Before a motor's stator is potted, this piece holds its soldered joints off the metal base, 1.5 mm above the face that serves as datum. Three 4.4 mm leads rise through 6.3 mm passages on an 18 mm radius at −25°, 0° and 25°, each into a copper lug 0.8 mm thick with a 5.2 mm head and a 3 mm tip 4 mm away; the tips lie at radius 18.3 mm and ±38°, and for the middle lug at 15.1 mm and −10°. A 3.2 mm wide star link of the same thickness follows an 18.3 mm radius from 142° to 218°, with a 1.1 mm wire passing inside it, its centre at 14.6 mm. The base's boss is 25 mm across, the resin ends at 45.2 mm, and 3,000 pieces a year must stand soldering and let resin reach the base.

PBT with 30 % glass stands brief soldering heat and insulates. A two-plate mould makes it, since every pocket, pad and peg draws straight along the axis.

A hoop of 43.2 mm outside and 40.4 mm bore ties two trays together and stays 1 mm inside the resin's edge. The trays have a 1 mm floor and pockets 0.8 mm deep, so lugs and link lie flush, with 0.1 mm of play around them. The star's tray is 5.2 mm wide and stays clear of the wire inside it.

Six pads lift the floor by 0.5 mm. With the floor this gives the 1.5 mm, and resin runs underneath and bonds to the base. Three pegs, 6.2 mm across and 1.5 mm long, locate the carrier in the lead passages. Each has a 3 mm slit, because a closed peg would keep the resin out of the passage.

The part in CadQuery (millimetres):

```python
"""Terminal carrier."""

import math
import cadquery as cq

SLOTS = 12
SLOT_PITCH = 360 / SLOTS
LEAD_D, LEAD_CIRCLE, LEAD_STEP, LEADS_TURN = 4.4, 36, 25, 105
PASSAGE_D = 6.3
WINDING, KEY_TOOTH = "AabBCcaABbcC", 2  # small letters are wound the other way round
TURNS, TURN_PITCH, FIRST_TURN, COIL_W = 7, 1.18, 11.1, 4.7  # to the wire's centre
PHASES = {  # teeth in the order of winding, the crossover's way round and station, the lead's place in the row
    "U": ((1, 0, 6, 7), -1, 12.1, -1),
    "V": ((2, 3, 8, 9), 1, 14.9, 0),
    "W": ((4, 5, 11, 10), 1, 13.5, 1),
}
LINK_T = 0.8
STAR_W = 3.2
LUG_D = 5.2
LUG_TIP_D = 3
MIDDLE_LUG_SLANT = 50
CARRIER_D, HOOP_BORE, CARRIER_FLOOR, POCKET_PLAY = 43.2, 40.4, 1, 0.1
LUG_TRAY_R, LUG_TRAY_W, LUG_TRAY_ARC, STAR_TRAY_W, TRAY_ROOT_R = 17, 8.6, 70, 5.2, 0.8
PAD_D, PAD_H, PADS = 1.2, 0.5, 6  # resin runs under the carrier and bonds to the whole face of the base
PEG_L, PEG_WALL, PEG_SLIT = 1.5, 0.8, 3


def polar(r, degrees, z=0):
    return cq.Vector(r * math.cos(math.radians(degrees)), r * math.sin(math.radians(degrees)), z)


def lead_turn(place):
    return LEADS_TURN + place * LEAD_STEP


def lead_spots(z=0):
    """Where the leads of U, V and W run through the base."""
    return [polar(LEAD_CIRCLE / 2, lead_turn(place), z) for *_, place in PHASES.values()]


def coil_legs(tooth, inward):
    """Where the wire runs through the two slots beside a tooth, in the order of winding: forward, back, forward..."""
    side = -1 if WINDING[tooth].isupper() else 1
    layers = [FIRST_TURN + turn * TURN_PITCH for turn in range(TURNS)]
    azimuth = 90 + (tooth - KEY_TOOTH) * SLOT_PITCH
    return [
        polar(out, azimuth) + polar(s * COIL_W / 2, azimuth + 90)
        for out in layers[::-1 if inward else 1]
        for s in (side, -side)
    ]


def star_points():
    """Where the three phases end."""
    return [coil_legs(teeth[-1], inward=False)[-1] for teeth, *_ in PHASES.values()]


def azimuth_of(point):
    return math.degrees(math.atan2(point.y, point.x)) % 360


def start_leg(phase):
    return coil_legs(PHASES[phase][0][0], inward=True)[0]


def lug_length():
    """From a lead to its winding's tail; the outer two tails come straight down."""
    return (start_leg("U") - lead_spots()[0]).Length


def lug_seats():
    """Each lug's lead hole, with X toward its tail hole; the middle lug points inward, past its neighbour."""
    u, v, w = lead_spots()
    ways = start_leg("U") - u, polar(1, LEADS_TURN - 90 - MIDDLE_LUG_SLANT), start_leg("W") - w
    return [cq.Plane(spot, way, (0, 0, 1)) for spot, way in zip((u, v, w), ways)]


def arc_slot(plane, r, start, end, width):
    """A round-ended slot along an arc about the origin."""
    inner, outer, middle = r - width / 2, r + width / 2, (start + end) / 2
    first = polar(inner, start)
    return (
        plane.moveTo(first.x, first.y)
        .threePointArc(polar(inner, middle), polar(inner, end))
        .threePointArc(polar(r, end) + polar(width / 2, end + 90), polar(outer, end))
        .threePointArc(polar(outer, middle), polar(outer, start))
        .threePointArc(polar(r, start) + polar(width / 2, start - 90), first)
        .close()
    )


def star_outline(plane, width=STAR_W):
    first, _, last = star_points()
    return arc_slot(plane, first.Length, azimuth_of(first), azimuth_of(last), width)


def lug_outline(plane, play=0):
    """Two round ends and their common tangents."""
    slant = math.degrees(math.acos((LUG_D - LUG_TIP_D) / 2 / lug_length()))
    head, tip, far = LUG_D / 2 + play, LUG_TIP_D / 2 + play, cq.Vector(lug_length(), 0, 0)
    start, turn = polar(head, slant), far + polar(tip, -slant)
    return (
        plane.moveTo(start.x, start.y)
        .threePointArc(polar(head, 180), polar(head, -slant))
        .lineTo(turn.x, turn.y)
        .threePointArc(far + polar(tip, 0), far + polar(tip, slant))
        .close()
    )


def is_hoop_end(edge):
    c = edge.Center()
    return abs(2 * math.hypot(c.x, c.y) - HOOP_BORE) < 1e-3 and abs(c.y) > 1e-3


def make_carrier():
    """A hoop with a tray for the lugs and one for the star link.

    z = 0 is the floor's underside, 0.5 above the base's face; angles count from X, which puts the middle lead at 105 degrees.
    """
    bore = LEAD_D + 2 * POCKET_PLAY
    height = CARRIER_FLOOR + LINK_T

    lug_tray = arc_slot(
        cq.Workplane("XY"),
        LUG_TRAY_R,
        LEADS_TURN - LUG_TRAY_ARC / 2,
        LEADS_TURN + LUG_TRAY_ARC / 2,
        LUG_TRAY_W,
    ).extrude(height)
    star_tray = star_outline(cq.Workplane("XY"), STAR_TRAY_W).extrude(height)
    carrier = (
        cq.Workplane("XY")
        .circle(CARRIER_D / 2)
        .circle(HOOP_BORE / 2)
        .extrude(height)
        .union(lug_tray)
        .union(star_tray)
        .edges("|Z")
        .filter(is_hoop_end)
        .fillet(TRAY_ROOT_R)
    )

    floor = cq.Workplane("XY").workplane(offset=CARRIER_FLOOR)
    carrier = carrier.cut(star_outline(floor, STAR_W + 2 * POCKET_PLAY).extrude(LINK_T))
    for seat in lug_seats():
        pocket = lug_outline(cq.Workplane(seat).workplane(offset=CARRIER_FLOOR), POCKET_PLAY)
        carrier = carrier.cut(pocket.extrude(LINK_T))

    pads = (
        cq.Workplane("XY")
        .polarArray((CARRIER_D + HOOP_BORE) / 4, LEADS_TURN - LEAD_STEP / 2, 360, PADS)
        .circle(PAD_D / 2)
        .extrude(-PAD_H)
    )

    # A slit peg round each lead locates it in the base, and lets the resin into the passage
    slits = (
        cq.Workplane("XY")
        .polarArray((LEAD_CIRCLE + PASSAGE_D) / 2, lead_turn(-1), LEAD_STEP, len(PHASES), fill=False)
        .rect(PASSAGE_D, PEG_SLIT)
        .extrude(-PEG_L)
    )
    pegs = (
        cq.Workplane("XY")
        .pushPoints(lead_spots())
        .circle(bore / 2 + PEG_WALL)
        .extrude(-PEG_L)
        .cut(slits)
    )
    bores = (
        cq.Workplane("XY")
        .workplane(offset=-PEG_L)
        .pushPoints(lead_spots())
        .circle(bore / 2)
        .extrude(PEG_L + CARRIER_FLOOR)
    )
    return carrier.union(pads).union(pegs).cut(bores)


result = make_carrier()
```
